The last piece of a six-axis arm, to which customers bolt their tools. Oil mist and graphite reach it, and tools are changed often.

Datum: the tool face, on the turning axis.
- Tool side to ISO 9409-1-31.5-4-M5: pilot 40 mm, recess 20 mm, four M5 on a 31.5 mm circle, and a 5 mm dowel on the same circle. A tool may reach 3 mm back over the pilot.
- Arm side: a reducer's output, 54 mm across, whose face is 12 mm behind the datum. It has a 24 mm centring recess, 3 mm deep, and six M3 threads on a 47 mm circle.
- Load: a 5 kg tool, and up to 16.8 N m about the axis.
- The dowel must come out again if it is damaged.
- 40 a year.

The standard leaves only 20 - 15.75 - 2.5 = 1.75 mm between dowel hole and pilot. That thin wall, and threads that are used again and again, speak for steel rather than aluminium. Stainless 303 also needs no coating on its fits and turns well.

It is turned, then drilled, tapped and reamed. A spigot 2.5 mm long centres it in the reducer. Behind the pilot a 55 mm rim, 4 mm thick, takes the six M3 screws. Their heads end 5 mm behind the tool face, so a tool that reaches back 3 mm clears them by 2.

At about 3.5 kN each, the screws hold 6 x 3500 x 0.15 x 0.0235 = 74 N m by friction, against 16.8.

The M5 threads run through all 12 mm. The dowel sits 5 mm deep, over a 4.8 mm hole that lets air out and a punch in.

CAD program (build123d, mm):

```python
"""Tool flange."""

from typing import NamedTuple
from build123d import *

PZ = Rot(0, 0, 0)
PITCH = {3: 0.5, 4: 0.7, 5: 0.8, 6: 1, 8: 1.25, 10: 1.5}
CLEAR = {3: 3.4, 4: 4.5, 5: 5.5, 6: 6.6, 8: 9, 10: 11}
FIT = 0.04  # off a pilot's diameter
LEAD_IN = 0.5


class Holes(NamedTuple):
    """Like holes, each at a place whose z points out of the metal. kind: drill, tap, ream, mill, or seat (H7, with a lead-in)."""
    what: str
    kind: str
    spots: list
    d: float
    depth: float
    through: bool = False
    head: tuple = ()  # counterbore: across, deep
    cored: float = 0  # what is open already
    pitch: float = 0  # of a fine or pipe thread


def for_screws(what, spots, m, depth, head=()):
    return Holes(what, "drill", spots, CLEAR[m], depth, True, head)


def ring(at, circle, count, start=0):
    return [at * Rot(0, 0, start + 360 * k / count) * Pos(circle / 2, 0, 0) for k in range(count)]


def revolved(points):
    """The solid that the half section (radius, z) makes about z."""
    return Solid.revolve(Face(Wire.make_polygon([(r, 0, z) for r, z in points])), 360, Axis.Z)


def hole_tool(h):
    r, floor = h.d / 2, -h.depth - 0.5 * h.through
    top = [(0, 0.5), (r, 0.5)]
    if h.head:
        top = [(0, 0.5), (h.head[0] / 2, 0.5), (h.head[0] / 2, -h.head[1]), (r, -h.head[1])]
    if h.kind == "seat":
        top = [(0, 0.5), (r + LEAD_IN, 0.5), (r + LEAD_IN, 0), (r, -LEAD_IN)]
    if h.kind == "tap" and not h.through:  # the tap drill goes three pitches deeper
        p = h.pitch or PITCH[h.d]
        return revolved([*top, (r, floor), (r - p / 2, floor), (r - p / 2, floor - 3 * p), (0, floor - 3 * p)])
    return revolved([*top, (r, floor), (0, floor)])


def cut(table):
    for h in table.values():
        tool = hole_tool(h)
        add([at * tool for at in h.spots], mode=Mode.SUBTRACT)


def broken(points, size=LEAD_IN):
    """A turned half section, listed anticlockwise, with its square outside corners chamfered."""
    out = []
    for a, b, c in zip(points[-1:] + points, points, points[1:] + points[:1]):
        u, v = Vector(*b) - Vector(*a), Vector(*c) - Vector(*b)
        if b[0] > 0 and u.normalized().cross(v.normalized()).Z > 0.99 and min(u.length, v.length) > 2.5 * size:
            out += [tuple(Vector(*b) + w)[:2] for w in (u.normalized() * -size, v.normalized() * size)]
        else:
            out.append(b)
    return out


class Reducer(NamedTuple):
    """A strain wave unit with its own crossed roller bearing and seals. Its flange seats on z = 0; the output looks up."""
    name: str
    ratio: int
    od: float
    flange: float
    circle: float
    count: int
    m: int
    body: float
    depth: float
    top: float
    out_z: float
    out_d: float
    out_circle: float
    out_count: int
    out_m: int
    recess: float
    in_z: float
    in_d: float
    in_circle: float
    in_count: int
    bore: float
    grams: tuple


GEARHEAD_14 = Reducer("strain wave reducer, size 14 gearhead for a 40 mm servo, 50:1, 5.4 N m", 50, 70, 5, 63, 8, 3, 56, 14, 11, 14, 54, 47, 6, 3, 24, 11, 18, 0, 0, 8, (260, 110, 25))
DOWEL_D = 5
FLANGE_T = 12
ISO_PILOT, ISO_RECESS, ISO_CIRCLE, DOWEL_L = 40, 20, 31.5, 10
FLANGE_PROFILE = broken([(0, -FLANGE_T - 2.5), ((GEARHEAD_14.recess - FIT) / 2, -FLANGE_T - 2.5), ((GEARHEAD_14.recess - FIT) / 2, -FLANGE_T), (27.5, -FLANGE_T), (27.5, -8), ((ISO_PILOT - FIT) / 2, -8),
                         ((ISO_PILOT - FIT) / 2, 0), (ISO_RECESS / 2, 0), (ISO_RECESS / 2, -4), (0, -4)])
FLANGE_HOLES = {"output": for_screws("screws to the J6 output", ring(Pos(0, 0, -8), GEARHEAD_14.out_circle, GEARHEAD_14.out_count), 3, FLANGE_T - 8),
                "tool": Holes("tool's screws", "tap", ring(PZ, ISO_CIRCLE, 4, 45), 5, FLANGE_T, True),
                "vent": Holes("dowel's vent", "drill", ring(PZ, ISO_CIRCLE, 1, -90), DOWEL_D - 0.2, FLANGE_T, True),
                "dowel": Holes("dowel", "ream", ring(PZ, ISO_CIRCLE, 1, -90), DOWEL_D, DOWEL_L / 2)}
profile = FLANGE_PROFILE
table = FLANGE_HOLES

with BuildPart() as part:
    with BuildSketch(Plane.XZ):
        Polygon(*profile, align=None)
    revolve(axis=Axis.Z)
    cut(table or {})

result = part.part
```
